- Driven trunnion of a tilting camera head: it carries one side of the head and turns it.
- Distances run outward along the tilt axis from the head's middle.
- Head: a slot 11 x 8 mm with round ends, from 18.5 to 22.7 mm.
- Pressure seal for a 14 mm shaft, from 23.1 to 26.1 mm.
- Bearing 12 x 18 x 4 mm, from 26.2 to 30.2 mm.
- Seal and bearing sit in a cup, which slides into the camera's fork from outside and comes out with the shaft.
- Drive gear, bore 8 mm, from 31.5 mm on. It must be able to slip at 1 N m, and a disc spring presses it inward with about 800 N.
- A stop cap over the spring has a 5.5 mm slot and an M3 screw. It must always show the head's true angle.
- Knocks of up to 275 N. Sewage reaches the seal. The shaft must come out again for service.
- One per camera, 40 a year.

The slot in the head and the slot in the stop cap must keep one angle between them, even after the gear has slipped. So the shaft has flats at both ends: an 8 mm flat stem pressed into the head, and a 5.5 mm tongue in the cap. Between them the gear sits loose on a round 7.95 mm seat. The flats alone would also let the cap go on half a turn out, so it must be fitted with its stop lug pointing the way the camera looks.

Each step has a job. The 14 mm track bears on the head with one shoulder and on the bearing with the other, and so centres the head. The bearing's seat runs on to 31.5 mm, where its end face is the clutch's friction shoulder.

An M3 thread in the end sets the spring. At 800 N the screw sees 800/5 = 160 MPa. With the cap off, the same thread takes a puller.

The shaft is turned from 420 stainless, with the flats milled. The seal's track is hardened and ground, since grit will reach the lip. It is only 17 mm long, so knocks hardly bend it.

The part in CadQuery (millimetres):

```python
"""Tilt shaft. The driven trunnion. Its flat stem and tongue clock the stop lug to the head; its thread also takes a puller."""

import cadquery as cq

PRESS = 0.02
SLIP = 0.02
RUN = 0.05
END_PLAY = 0.1
PITCH = {2: 0.4, 2.5: 0.45, 3: 0.5, 4: 0.7, 5: 0.8, 6: 1, 8: 1.25}
BEARINGS = {"Thrust": (8, 22, 11), "6701": (12, 18, 4), "6707": (35, 44, 5), "6800": (10, 19, 5), "6801": (12, 21, 5), "6901": (12, 24, 6), "6804": (20, 32, 7), "6805": (25, 37, 7)}
AXLE_D = 12
SEAT_D = AXLE_D + PRESS / 2
FORK_H = 62
TILT_GEAR_Y = 31.5
TRUNNION_D = 11
TRACK_D = 14
STEM_W = 8
STEM_FLOOR = 18.5
CUP_LIP = (16.2, 0.8)
TILT_SEAL = (20, 3)
TILT_BEARING_Y = FORK_H / 2 - CUP_LIP[1] - BEARINGS["6701"][2]
CUP_Y = TILT_BEARING_Y - END_PLAY - TILT_SEAL[1]
RECESS_Y = CUP_Y - 0.4
CLUTCH_D = 8
TONGUE_W = 5.5
TONGUE_YS = (34, 35.6)
CLUTCH_TAP = (3, 6.7)


def top(z):
    """A face that looks up; its points are (x, y)."""
    return cq.Workplane("XY", origin=(0, 0, z))


def tap(body, z, m, depth, spare=2.5):
    """Blind threads, drilled so many pitches deeper."""
    pitch = PITCH[m]
    thread = top(z).circle(m / 2).extrude(-depth)
    core = top(z).circle((m - pitch) / 2).extrude(-(depth + spare * pitch))
    return body.cut(thread).cut(core)


def turn(profile):
    """Revolves (diameter, z) points about z."""
    return cq.Workplane("XZ").polyline([(d / 2, z) for d, z in profile]).close().revolve(360, (0, 0, 0), (0, 1, 0))


def trunnion_profile(start, stock):
    """The stem, and the seal's track: its two shoulders bear on the head and on the bearing, and so centre the head. It is hardened and ground: stock is what a blank has there on each side for grinding, and 0 gives the finished part."""
    stem = TRUNNION_D + 2 * PRESS
    track = [(TRACK_D + 2 * stock, RECESS_Y), (TRACK_D + 2 * stock, TILT_BEARING_Y - 0.5 - stock), (TRACK_D - 0.6, TILT_BEARING_Y)]
    return [(stem - 0.8, start), (stem, start + 0.4), (stem, RECESS_Y), *track, (SEAT_D, TILT_BEARING_Y), (SEAT_D, TILT_GEAR_Y - 0.3), (SEAT_D - 0.6, TILT_GEAR_Y)]


def tilt_shaft_blank(stock):
    start, end = STEM_FLOOR + 0.2, TONGUE_YS[1]
    body = turn([(0, start), *trunnion_profile(start, stock), (CLUTCH_D - RUN, TILT_GEAR_Y), (CLUTCH_D - RUN, end), (0, end)])
    return tap(body, end, *CLUTCH_TAP)


stem_flats = (
    top(RECESS_Y)
    .circle(TRACK_D / 2)
    .slot2D(TRUNNION_D + PRESS, STEM_W + PRESS)
    .extrude(STEM_FLOOR - RECESS_Y)
)
tongue_flats = (
    top(TONGUE_YS[1])
    .circle(TRACK_D / 2)
    .slot2D(CLUTCH_D - 2 * RUN, TONGUE_W - SLIP)
    .extrude(TONGUE_YS[0] - TONGUE_YS[1])
)

result = tilt_shaft_blank(0).cut(stem_flats).cut(tongue_flats)
```
